Patients learning to walk hold on to two rails, one on each side. Each is welded to a block that slides up and down in front of them.

Datum: the block's axis, and the machine's middle plane. The block is 45 mm square, and its outer side stands 67.5 mm from the middle plane. The patient stands 602 mm in front of the block's axis, with each hand 425 mm from the middle plane. Hands should be able to slide along a straight, level stretch from about 450 to 700 mm in front of the block. The body needs the space between the rails.

Each hand may press down with 500 N anywhere along that stretch. A foam sleeve is pushed on from the free end. Left and right together, we need 600 a year, and we would like to stock one piece only.

A single bent tube does it, lying in one plane, so that the same piece turned over serves the other side.

It starts beside the block with its axis 82.5 mm from the middle plane, which lays the tube against the block's side for welding. It then swings out by 50° and back, both bends at 75 mm radius, and runs straight at 425 mm from the middle plane. That stretch reaches from 419 to 722 mm in front of the block's axis. Equal, wide bends need one bending tool and let the foam slide over.

The tube is 30 × 6 mm in S355. At the block's front edge, 500 N at the patient's place gives 126 MPa of bending and 37 MPa of torsion, together 141 MPa. At the very tip it is 165 MPa, less than half the yield. A 3 mm wall would reach 243 MPa there, too much beside a weld that sees every step.

The part in CadQuery (millimetres):

```python
"""Handrail. The block's axis is at x = 297 and the patient is toward -x; y is measured from the machine's middle plane, and the tube's axis lies in z = 0."""

import math
import cadquery as cq

ROD_Y = 45
CARRIAGE = 45
HAND_D = 30
HAND_Y = 425
HAND_BEND = 75
HAND_ANGLE = 50
HAND_ROOT = 313
HAND_KNEE = 200
HAND_TIP = -425
HAND_WALL = 6
HAND_ROOT_Y = ROD_Y + (CARRIAGE + HAND_D) / 2


def sin(degrees):
    return math.sin(math.radians(degrees))


def cos(degrees):
    return math.cos(math.radians(degrees))


HAND_SLANT = (HAND_Y - HAND_ROOT_Y) / sin(HAND_ANGLE)
HAND_ELBOW = HAND_KNEE - HAND_SLANT * cos(HAND_ANGLE)
start = HAND_ROOT
end = HAND_TIP
outer = HAND_D
inner = HAND_D - 2 * HAND_WALL

# distance from each corner of the path to the ends of its bend
setback = HAND_BEND * math.tan(math.radians(HAND_ANGLE / 2))
dx = setback * cos(HAND_ANGLE)
dy = setback * sin(HAND_ANGLE)

path = (
    cq.Workplane("XY")
    .moveTo(start, HAND_ROOT_Y)
    .lineTo(HAND_KNEE + setback, HAND_ROOT_Y)
    .tangentArcPoint((HAND_KNEE - dx, HAND_ROOT_Y + dy), relative=False)
    .lineTo(HAND_ELBOW + dx, HAND_Y - dy)
    .tangentArcPoint((HAND_ELBOW - setback, HAND_Y), relative=False)
    .lineTo(end, HAND_Y)
)

rail = (
    cq.Workplane("YZ", origin=(start, HAND_ROOT_Y, 0))
    .circle(outer / 2)
    .circle(inner / 2)
    .sweep(path)
)

result = rail
```
